Where a shaft leaves the gas-filled crank box of a circuit breaker pole, this part must hold its outer bearing and its seal. From the box's machined face, which has a 78 mm bore 25 mm deep, an O-ring of 85 × 3.55 mm in its own groove and four M8 threads on a 106 mm circle, a crank turns 60 mm inside and a lever 60 mm outside; the bearing (40 × 68 × 21 mm) sits with its middle 21.5 mm inside, and the shaft's 35 mm sealing land follows outward. The seal is a 35 × 50 mm packing, 19 mm long, on a 5 mm ring and a 3 mm disc spring, pressed by a gland with an M52 × 1.5 thread. The shaft swings 60°, loads the bearing with an estimated 40 kN, and the gas reaches 1.1 MPa; outdoors, 900 a year.

Bearing and packing must share one axis, or the shaft would wear the packing on one side. So one turned piece of 6061-T6 holds both. Spigot, bearing seat and flange face are cut in one chucking; the stuffing box follows with the piece held on that spigot.

The spigot fills the box's 78 mm bore and takes the bearing's load there, so the screws don't. The innermost 7 mm of the bearing stand beyond the bore's 25 mm, but its middle lies 3.5 mm within them. On the seat this is 40 000/(68 × 21) = 28 MPa. A shoulder and a circlip keep the bearing in place.

Outside it, behind a 5 mm web, comes the 50 mm stuffing box. Its M52 × 1.5 thread has a core of just over 50 mm, so spring, ring and packing go in through it. The nose ends 40 mm from the face, which leaves room for the gland's head before the lever.

The 122 mm flange is 12 mm thick and covers the O-ring. Gas at 1.1 MPa on a 92 mm circle pushes with 7.3 kN, or 1.8 kN a screw.

The part in OpenSCAD (millimetres):

```openscad
// Seal housing. Turned; the bearing lies between a shoulder and a circlip, the stuffing box outside it.

$fn = 180;
eps = 0.01;

BOX_FACE_W = 70;
SEAL_BEARING_W = 38;
SEAL_SPIGOT = 78;
SEAL_FLANGE_D = 122;
SEAL_FLANGE_T = 12;
SEAL_NOSE = 40;
SEAL_NOSE_D = 68;
SEAL_SCREW_CIRCLE = 106;
SEAL_CLIP_D = 71;
SEAL_CLIP_GROOVE = 2.65;
SEAL_LIP = 7.5;
SHAFT_BORE = 37;
STUFFING_D = 50;
STUFFING_FLOOR = -5;
DISC_SPRING_H = 3;
THRUST_RING_H = 5;
PACKING_H = 19;
GLAND_SEAT = STUFFING_FLOOR + DISC_SPRING_H + THRUST_RING_H + PACKING_H;
GLAND_THREAD = 52;
GLAND_PITCH = 1.5;
GLAND_NOSE = 6;
CLEARANCE = 9;  // M8, ISO 273, medium
PLAY = 0.06;
SEAT_GRIP = 0.02;
CHAMFER = 1;
STEP = 0.25;  // the thread's chamfer and the depth of its DIN 76 relief

// NCF3008
seat = 68;
width = 21;

inner = SEAL_BEARING_W - BOX_FACE_W;
mouth = GLAND_SEAT + GLAND_NOSE / 2;
lip = inner - SEAL_LIP;

spigot_r = (SEAL_SPIGOT - PLAY) / 2;
seat_r = (seat - SEAT_GRIP) / 2;
thread_r = GLAND_THREAD / 2;

// The outline (radius, z) of the piece, which is round about z.
module half_section() {
    polygon([
        // spigot, flange and nose
        [spigot_r - CHAMFER, lip],
        [spigot_r, lip + CHAMFER],
        [spigot_r, 0],
        [SEAL_FLANGE_D / 2, 0],
        [SEAL_FLANGE_D / 2, SEAL_FLANGE_T],
        [SEAL_NOSE_D / 2, SEAL_FLANGE_T],
        [SEAL_NOSE_D / 2, SEAL_NOSE - CHAMFER],
        [SEAL_NOSE_D / 2 - CHAMFER, SEAL_NOSE],
        // gland thread with its chamfer and relief
        [thread_r + STEP, SEAL_NOSE],
        [thread_r, SEAL_NOSE - STEP],
        [thread_r, mouth + 2 * GLAND_PITCH],
        [thread_r + STEP, mouth + 2 * GLAND_PITCH],
        [thread_r + STEP, mouth],
        // stuffing box
        [STUFFING_D / 2 + 0.25, mouth],
        [STUFFING_D / 2, mouth - 1],
        [STUFFING_D / 2, STUFFING_FLOOR],
        [SHAFT_BORE / 2, STUFFING_FLOOR],
        // bearing shoulder and seat
        [SHAFT_BORE / 2, inner + width + 1],
        [seat / 2 - 4, inner + width + 1],
        [seat / 2 - 4, inner + width],
        [seat_r, inner + width],
        // circlip groove
        [seat_r, inner],
        [SEAL_CLIP_D / 2, inner],
        [SEAL_CLIP_D / 2, inner - SEAL_CLIP_GROOVE],
        [seat_r, inner - SEAL_CLIP_GROOVE],
        // lead-in
        [seat_r, lip + 1],
        [seat_r + 0.5, lip]
    ]);
}

difference() {
    rotate_extrude() half_section();

    // flange screws
    for (angle = [45 : 90 : 315])
        rotate([0, 0, angle])
            translate([SEAL_SCREW_CIRCLE / 2, 0, -eps])
                cylinder(d = CLEARANCE, h = SEAL_FLANGE_T + 2 * eps);
}
```
